Under the rear edge of an underwater cage's 15 mm plastic roof, a rail has to carry the door hinges and the tether's eye bolt to the side walls. Take x from the cage's centre, y rearwards from the eye bolt's axis, and the roof's underside as the top. The M16 eye bolt stands at x = 265 and may pull with 500 N when the vehicle is hauled in. Each hinge arm has two M6 bolts from above, at x = ±330 and y = ±17, and pulls with no more than about 110 N when the door is open. Steel end plates on the side walls leave 1,008 mm between them. Door bolts end at y = 38. The rail lives in sea water and can't be reached from inside once the cage is closed. We build 12 a year.

The eye bolt sets the section. It stands 239 mm from one end and 769 mm from the other, so 500 N gives 500 × 239 × 769 / 1,008 = 91 N m. A channel 70 mm wide and 50 mm deep, in 3 mm sheet, has a section modulus of about 3,500 mm³ at its toes beside the bolt's hole, which makes 26 MPa. A flat strip of that thickness would bend.

The back lies flat against the roof and the legs hang down. That makes an upturned trough, shut at both ends by the end plates. With no holes but the bolts' it would keep 64 × 47 × 1,008 mm, or 3 litres, of air under water, which would lift the cage's rear with 30 N. So the back has two 10 mm vent holes, at x = ±450 and y = 0. The roof covers them, so its designer is asked for the same two holes above them, without which the air stays in. At 70 mm wide, the channel stays 3 mm clear of the door's bolt ends.

It is laser-cut and folded twice from 316, which stands sea water and can be welded to the end plates. The four hinge holes are 8 mm: they take the pilots of M6 weld nuts, so the bolts can be driven from above with nobody inside. The eye bolt has a 17.5 mm clearance hole.

The part in FreeCAD (millimetres):

```python
"""Roof rail. A channel along y, with its back on z = 0. Here y is the brief's x, and x runs forwards from the eye bolt's axis."""

import FreeCAD as App
import Part
from FreeCAD import Vector

SIDES = (-1, 1)
CLEAR = {3: 3.4, 4: 4.5, 6: 6.6, 8: 9, 10: 11, 12: 13.5, 16: 17.5}
CAGE_W = 1080
SIDE_T = 30
WALL_T = 20
INNER = CAGE_W / 2 - SIDE_T
ROOF_Z = 635
DECK_END = 1200
RAIL_Y, RAIL_W, RAIL_H, RAIL_T, RAIL_R, RAIL_END, WELD_NUT_HOLE = 1159, 70, 50, 3, 4, (148, 54, 6), 8
DOOR_Y = DECK_END + WALL_T
HINGE_X = 330
HINGE_OUT = 20
HINGE_AT = (DOOR_Y + HINGE_OUT, ROOF_Z + 15)
ARM_SCREWS = (-98, -64)
EYE_AT = (265, RAIL_Y)
ARM_HOLES = [(s * HINGE_X, HINGE_AT[0] + y) for s in SIDES for y in ARM_SCREWS]
VENT_D, VENT_HOLES = 10, [(s * 450, RAIL_Y) for s in SIDES]  # they let the air out, through the same two holes in the roof
RAIL_L = 2 * (INNER - RAIL_END[2])


def rounded_bar(w, top, r):
    """A bar along y, RAIL_H high, with its two upper long edges rounded."""
    bar = Part.makeBox(w, RAIL_L, RAIL_H, Vector(-w / 2, -RAIL_L / 2, top - RAIL_H))
    edges = [e for e in bar.Edges
             if abs(e.CenterOfMass.z - top) < 0.01 and abs(abs(e.CenterOfMass.x) - w / 2) < 0.01]
    return bar.makeFillet(r, edges)


rail = rounded_bar(RAIL_W, 0, RAIL_R + RAIL_T).cut(rounded_bar(RAIL_W - 2 * RAIL_T, -RAIL_T, RAIL_R))
for d, holes in ((WELD_NUT_HOLE, ARM_HOLES), (CLEAR[16], [EYE_AT]), (VENT_D, VENT_HOLES)):
    for x, y in holes:
        rail = rail.cut(Part.makeCylinder(d / 2, 2 * RAIL_T, Vector(RAIL_Y - y, x, -1.5 * RAIL_T)))

result = rail
Part.show(result)
```
